- Closes the hull of a model boat and carries its fittings; 30 a year.
- Datum: the deck plane, x forward on the centre line.
- Hull rim, to which the deck is bonded: transom at x = −360, half beam 133 mm, corner radius 12. From x = 40 each side curves in on a 928 mm radius to a stem of 7 mm radius at x = 512. The hull is ABS.
- Two handles: M4 screws from below at x = 43 and 139, y = ±100. They lift the boat; allow 5 kg.
- A 10 mm mast leans 1.3 degrees forward from square to the deck. Its foot stands at x = 441, 20 mm below the deck's underside, in a step that is bonded there.
- A hatch cover, 376 × 170 mm with 14 mm corners, lies centred at x = −143.
- Four hull screws, their heads 153 to 160 mm below at x = −80 and 66, y = ±63, must be reachable with a key once the hatch cover is off.
- Indoors, in view.

The deck is flat and its outline follows the hull's rim, so it is routed from sheet, with no mould. A laser would melt the edge and drive hydrogen cyanide out of the ABS. ABS bonds well to the ABS hull and needs no paint. At 3 mm it carries the handles: 5 kg on four screws is about 12 N each.

The opening under the hatch is 336 × 130 mm, which leaves a 20 mm ledge all round for the hatch cover to sit on. The rear hull screws lie below it, just inside its sides. The front pair is 41 mm ahead of its edge, so a ball-ended key has to lean about 18 degrees. A longer opening would need a longer hatch cover.

The mast's step below the deck holds it. Its hole in the deck is 12 mm wide about x = 441, to leave room for the lean: at the deck's top the mast's axis lies 0.52 mm further forward, and its front would overlap the edge of an 11 mm hole by 0.02 mm. At 12 mm about 0.5 mm is left there. The handle holes are 4.5 mm for M4 screws.

The model, in build123d:

```python
"""Deck."""

import math
from build123d import *

CLEAR = {3: 3.4, 4: 4.5, 5: 5.5}
DECK_T = 3
QUARTER_R, STEM_R = 12, 7
RIM = (-360, 133, 40, 512, (0, 0, 0, 0, 0, 0, 0))
HATCH_X = -143
HATCH_L = 376
HATCH_W = 170
HATCH_R = 14
OPENING_IN = 20
MAST_D = 10
FORE_MAST_X = 441
HANDLE_X = 91
HANDLE_Y = 100
HANDLE_SPAN = 96


def grid(width, height, x=0, y=0):
    """The corners of a rectangle."""
    return [(x + a * width / 2, y + b * height / 2) for a, b in ((1, 1), (-1, 1), (-1, -1), (1, -1))]


def bow_arc(line, inset=0):
    """The bow of one hull line in plan: the centre and radius of its arc, and the angle at which that meets the stem's round."""
    _, half, shoulder, stem, _ = line
    run = stem - STEM_R - shoulder
    radius = (run ** 2 + half ** 2 - STEM_R ** 2) / (2 * (half - STEM_R))
    return (shoulder, half - radius), radius - inset, math.atan2(run, radius - half)


HANDLE_BOLTS = grid(HANDLE_SPAN, 2 * HANDLE_Y, x=HANDLE_X)
DECK_HOLES = [(CLEAR[4], HANDLE_BOLTS), (MAST_D + 2, [(FORE_MAST_X, 0)])]  # the mast leans forward in its hole
OPENING = (HATCH_L - 2 * OPENING_IN, HATCH_W - 2 * OPENING_IN, HATCH_R)


def deck_outline():
    transom, half, shoulder, stem, _ = RIM
    (cx, cy), radius, end = bow_arc(RIM)
    bow = (cx + radius * math.sin(end), cy + radius * math.cos(end))
    with BuildSketch() as outline:
        with BuildLine():
            FilletPolyline((shoulder, -half), (transom, -half), (transom, half), (shoulder, half), radius=QUARTER_R)
            RadiusArc((shoulder, half), bow, radius)
            ThreePointArc(bow, (stem, 0), (bow[0], -bow[1]))
            RadiusArc((bow[0], -bow[1]), (shoulder, -half), radius)
        make_face()
        with Locations((HATCH_X, 0)):
            RectangleRounded(*OPENING, mode=Mode.SUBTRACT)
    return outline.sketch


with BuildPart() as deck:
    with BuildSketch():
        add(deck_outline())
        for d, places in DECK_HOLES:
            with Locations(*places):
                Circle(d / 2, mode=Mode.SUBTRACT)
    extrude(amount=DECK_T, dir=(0, 0, 1))

result = deck.part
```
